Two plastic half-covers of a robot cart meet on its middle plane. This part backs their joint at the front and ties the base plate to the sloping arm plate. Datum: x = 0 at the arm plate's centre, rearward positive; z from the floor.

- Base plate: top at z = 119, front edge at x = -218.
- Arm plate: top centre at z = 850, sloping 45 degrees down to the front, 200 mm long, 19 mm thick. A 150 mm round foot stands on its centre.
- Covers' inner face: through x = -175.2 at z = 597, leaning back 6.5 degrees; then parallel to the arm plate, 18.2 mm above it, rising to 19 mm within 110 mm of its centre. The corner's inner radius is 42 mm.
- Foam tape, 12 mm wide and 2 mm thick, must seal the joint at 1.5 mm.
- Somebody may hit the front with 100 N.
- Frame parts are welded and coated.
- 300 a year.

The part follows a bent line in one plane, so it can be cut whole from flat plate; a bent bar would need a former and checking. I use laser-cut S235, 12.7 mm thick, which gives the 12 mm tape a full seat.

The outer edge runs 1.5 mm inside the covers and squeezes the tape by a quarter. The rib is 24 mm deep. Taken as a 580 mm beam with 100 N in the middle, it sees 14.5 N m over 1,219 mm³, or 12 MPa.

At the top, a notch sits over the arm plate's front edge: 15 mm on its upper face and about 6.5 mm down its end. The rib stops 85 mm from the centre, 10 mm clear of the foot. At the bottom it overhangs the base plate, so only about 14 mm of its width stands on steel for welding.

CAD program (FreeCAD, mm):

```python
"""Front rib."""

import math
import FreeCAD as App
import Part
from FreeCAD import Vector

MOUNT_Z, MOUNT_TILT = 850, 45                  # the mounting face slopes down to the front
SHELL_WALL = 2.8
SHELL_R = 45
BROW_RISE = 21
FRONT_AT, FRONT_LEAN = (-178, 0, 597), 6.5
BROW_PAD = (220, 0.8, 1.6)                                 # a low round pad about the foot: its diameter, and the rise and run of its edge
CASTOR_H = 100
BASE_T = 19.05
BASE_TOP = CASTOR_H + BASE_T
ARM_PLATE = (200, 170)
RIB_T, RIB_W, RIB_PLAY, RIB_START = 12.7, 24, 1.5, 85     # two ribs back the shells' seam, from the arm plate down
MOUNT = App.Placement(Vector(0, MOUNT_Z, 0), App.Rotation(Vector(0, 0, 1), MOUNT_TILT))
UP = Vector(0, 0, 1)


def sin(angle):
    return math.sin(math.radians(angle))


def cos(angle):
    return math.cos(math.radians(angle))


def on_mount(x, y):
    """A point given in the frame of the mounting face."""
    return MOUNT.multVec(Vector(x, y, 0))


def brow_pad(inset):
    """The front edge of the pad, inset from the skin: where it leaves the brow, and its crest."""
    diameter, rise, run = BROW_PAD
    edge = diameter - 2 * inset * math.tan(math.atan2(rise, run) / 2)
    return [on_mount(-edge / 2, BROW_RISE - inset), on_mount(run - edge / 2, BROW_RISE + rise - inset)]


def seam_section(inset):
    """The cart's front outline on its middle plane, inset from the skin, from the base plate up to the pad; y is the height."""
    front_pitch, brow_pitch = 180 - FRONT_LEAN, 90 + MOUNT_TILT
    middle_pitch = (front_pitch + brow_pitch) / 2
    front, middle, brow = (Vector(cos(a), sin(a), 0) for a in (front_pitch, middle_pitch, brow_pitch))
    front_d = Vector(FRONT_AT[0], FRONT_AT[2], 0).dot(front)
    brow_d = on_mount(0, BROW_RISE).dot(brow)

    # the rounding's centre lies SHELL_R inside both faces
    f, b = front_d - SHELL_R, brow_d - SHELL_R
    det = front.x * brow.y - front.y * brow.x
    centre = Vector((f * brow.y - b * front.y) / det, (b * front.x - f * brow.x) / det, 0)
    radius = SHELL_R - inset

    base = Vector((front_d - inset - BASE_TOP * front.y) / front.x, BASE_TOP, 0)
    return [base] + [centre + n * radius for n in (front, middle, brow)] + brow_pad(inset)


def rib_outline():
    """The front rib stands on the base plate and ends on the arm plate."""
    outside, inside = (seam_section(SHELL_WALL + RIB_PLAY + width) for width in (0, RIB_W))
    sides = []
    for base, start, middle, end, pad_edge, crest in (outside, inside):
        sides.append([
            Part.LineSegment(base, start).toShape(),
            Part.Arc(start, middle, end).toShape(),
            Part.LineSegment(end, pad_edge).toShape(),
            Part.LineSegment(pad_edge, crest).toShape(),
        ])

    outer_y = BROW_RISE + BROW_PAD[1] - SHELL_WALL - RIB_PLAY
    plate_x = -ARM_PLATE[0] / 2
    upper_end = Part.makePolygon([
        outside[-1],
        on_mount(-RIB_START, outer_y),
        on_mount(-RIB_START, 0),
        on_mount(plate_x, 0),
        on_mount(plate_x, outer_y - RIB_W),
        inside[-1],
    ])
    foot = Part.LineSegment(inside[0], outside[0]).toShape()
    return Part.Face(Part.Wire(sides[0] + upper_end.Edges + sides[1][::-1] + [foot]))


outline = rib_outline()

plate = outline.extrude(UP * RIB_T)

result = plate
Part.show(result)
```
